One unbroken conductor forms half of one phase in a motor core. The core's upper face is z = 0 and its lower face z = -18 mm; angles are about its axis.

- Teeth at 40, 50, 100, 110, 160 and 170 degrees, 2.6 mm wide, from radius 40.5 to shoes at 48.9 mm. Neighbouring teeth, 10 degrees away, carry equal coils.
- 14 turns a tooth. Seen from outside: anticlockwise, clockwise, clockwise, anticlockwise, anticlockwise, clockwise.
- Ends rise through the slots at 15 and 195 degrees, each shared with one other wire. Above the core the two run on together, about 20 mm, into one crimp.
- Crossovers run under the core in a lane between radii 35.1 and 36.2 mm, floor at z = -18.8 mm. Two lanes further out hold other phases, down to z = -19.75 mm; stay 0.3 mm clear.
- A rotor turns below z = -24.3 mm.
- 0.2 mm from conductor to steel.
- 19 A held, at 190 °C; 0.135 ohm at most when cold.
- 400,000 a year.

The slot and the resistance settle the wire. Copper of 0.9 mm has 0.636 mm² of section; about 4.5 m of it gives 0.12 ohm. It is one enamelled strand, class 220 for the 190 °C, wound straight onto the teeth and varnished there.

Each coil has eight turns in the first layer and six in the second. The first lies 0.2 mm off the tooth, at 0.96 mm pitch to leave room for enamel. The second lies in the grooves of the first, 0.85 mm further out. That leaves about 1 mm between neighbouring coils at the tightest place, for air.

The lane is the innermost, so the wire has to cross the other two. It drops to z = -20.6 mm, passes 0.4 mm under their copper, then rises into its own lane at z = -19.3 mm. The ends cross lower still, at z = -21.95 mm, and stay 1.9 mm above the rotor.

The program draws both ends only to about 3 mm above the core, too short for their crimps. Each must be left 25 mm longer when it is wound, which adds about 0.001 ohm.

CAD program (CadQuery, mm):

```python
"""Winding V."""

from math import atan2, ceil, cos, degrees, radians, sin, tan
import cadquery as cq

STACK = 18
TEETH = 36
TOOTH_PITCH = 360 / TEETH
TOOTH_W = 2.6
WIRE, WIRE_PITCH, WIRE_BEND = 0.9, 0.96, 1  # the copper's diameter; the pitch leaves room for its enamel
INSULATION = 0.2  # from steel to copper, on the teeth's corners too: 0.15 of coats and 0.03 of enamel
COIL_START, COIL_TURNS, LAYER_STEP = 41.1, (8, 6), 0.85  # turns of each layer; the second lies in the grooves of the first
LAYER_R = (TOOTH_W / 2 + INSULATION + WIRE / 2, TOOTH_W / 2 + INSULATION + WIRE / 2 + LAYER_STEP)
CROWN_RISE, CROSS_DROP = 0.15, 0.5
PAIR_PITCH, PAIRS = 6 * TOOTH_PITCH, 3
LANE_R, LANE_Z, BRIDGE_Z, RISER_Z = (39.7, 37.7, 35.7), -19.3, -20.6, -21.95
JUMP_Z = {-1: -20.95, 1: -21.6}  # from tooth to tooth, by the pair's sense
RAMP, RAMP_AT, RISER_SIDE = 2.3, 3.9, 1.2  # degrees: a ramp into a lane, a tail's run before its ramp, its step round its twin
RISER_R, TAIL_R, TAIL_Z = (48.3, 46), 43, 2.7
PHASES = {"U": (-5, 1, 0), "V": (15, -1, 2), "W": (-25, -1, 1)}  # slot of its tail, sense of its first coil, its lane


def polar(r, angle, z=0):
    return cq.Vector(r * cos(radians(angle)), r * sin(radians(angle)), z)


def pair_corners(tooth, sense):
    """The wire on two neighbouring teeth as (corner, bend radius): on each out in the first layer and back in the second."""
    first, second = (2 * turns for turns in COIL_TURNS)
    steps = [(k, LAYER_R[0]) for k in range(first)] + [(first - 1 - k, LAYER_R[1]) for k in range(second)]
    legs = [polar(COIL_START + k * WIRE_PITCH / 2, angle) + polar(-hand * (-1) ** n * half, angle + 90)
            for angle, hand in ((tooth, sense), (tooth + TOOTH_PITCH, -sense)) for n, (k, half) in enumerate(steps)]
    corners = []
    for n, (a, b) in enumerate(zip(legs, legs[1:])):
        bend, step = (b - a).Length / 2, n % len(steps)
        if step == len(steps) - 1:  # from one tooth to the next
            bend, z = WIRE_BEND, JUMP_Z[sense]
        elif n % 2:
            z = -STACK - bend - CROSS_DROP * ((step >= first - 1) + (step > first))
        else:
            z = bend + CROWN_RISE * (step >= first)
        corners += [(a + cq.Vector(0, 0, z), bend), (b + cq.Vector(0, 0, z), bend)]
    return corners


def winding_corners(phase):
    """One phase of a half winding, one unbroken wire: down its tail's slot, over three pairs of teeth, up the opposite slot."""
    slot, sense, lane = PHASES[phase]
    lane_r = LANE_R[lane]

    def tight(*points):
        return [(p, WIRE_BEND) for p in points]

    def knee(leg, way):
        """From a coil's end into the lane, and the angle at which it gets there; way: 1 if the lane runs on anticlockwise."""
        angle = slot + (degrees(atan2(leg.y, leg.x)) - slot) % 360
        if lane:
            return tight(cq.Vector(leg.x, leg.y, BRIDGE_Z), polar(lane_r, angle, BRIDGE_Z)), angle + way * RAMP
        return tight(cq.Vector(leg.x, leg.y, LANE_Z)), angle - RAMP * (way < 0)

    def crossover(a, b):
        steps = ceil((b - a) / TOOTH_PITCH)
        return [(polar(lane_r, a + (b - a) * k / steps, LANE_Z), 20 if 0 < k < steps else WIRE_BEND) for k in range(steps + 1)]

    corners = tight(polar(TAIL_R + 0.6, slot, TAIL_Z + 0.6), polar(RISER_R[0], slot, 1), polar(RISER_R[0], slot, RISER_Z), polar(RISER_R[1], slot + RISER_SIDE, RISER_Z),
                    polar(lane_r, slot + RISER_SIDE, RISER_Z), polar(lane_r, slot + RAMP_AT, RISER_Z))
    leaves, end = slot + RAMP_AT + RAMP, slot + 180
    for k in range(PAIRS):
        pair = pair_corners(slot + 2.5 * TOOTH_PITCH + k * PAIR_PITCH, sense * (-1) ** k)
        (into, arrives), (out, next_leaves) = knee(pair[0][0], -1), knee(pair[-1][0], 1)
        corners += crossover(leaves, arrives) + into[::-1] + pair + out
        leaves = next_leaves
    return corners + crossover(leaves, end - RAMP_AT - RAMP) + tight(polar(lane_r, end - RAMP_AT, RISER_Z), polar(lane_r, end - RISER_SIDE / 3, RISER_Z),
                                                                     polar(RISER_R[1], end, RISER_Z), polar(RISER_R[1], end, 1), polar(TAIL_R - 0.6, end, TAIL_Z - 0.1))


def wire_path(corners):
    """Straights and bends through (corner, bend radius)."""
    edges, at = [], corners[0][0]
    for (a, _), (b, bend), (c, _) in zip(corners, corners[1:], corners[2:]):
        u, v = (b - a).normalized(), (c - b).normalized()
        reach = bend * tan(u.getAngle(v) / 2)
        if (b - u * reach - at).Length > 1e-4:
            edges.append(cq.Edge.makeLine(at, b - u * reach))
            at = b - u * reach
        elif edges:  # two quarter bends in a row are one arch
            bend_before = edges.pop()
            at, u = bend_before.startPoint(), bend_before.tangentAt(0)
        edges.append(cq.Edge.makeTangentArc(at, u, b + v * reach))
        at = b + v * reach
    return edges + [cq.Edge.makeLine(at, corners[-1][0])]


phase = "V"

path = wire_path(winding_corners(phase))
winding = (
    cq.Workplane(cq.Plane(path[0].startPoint(), normal=path[0].tangentAt(0)))
    .circle(WIRE / 2)
    .sweep(cq.Workplane(obj=cq.Wire.assembleEdges(path)), transition="transformed", clean=False)
)

result = winding
```
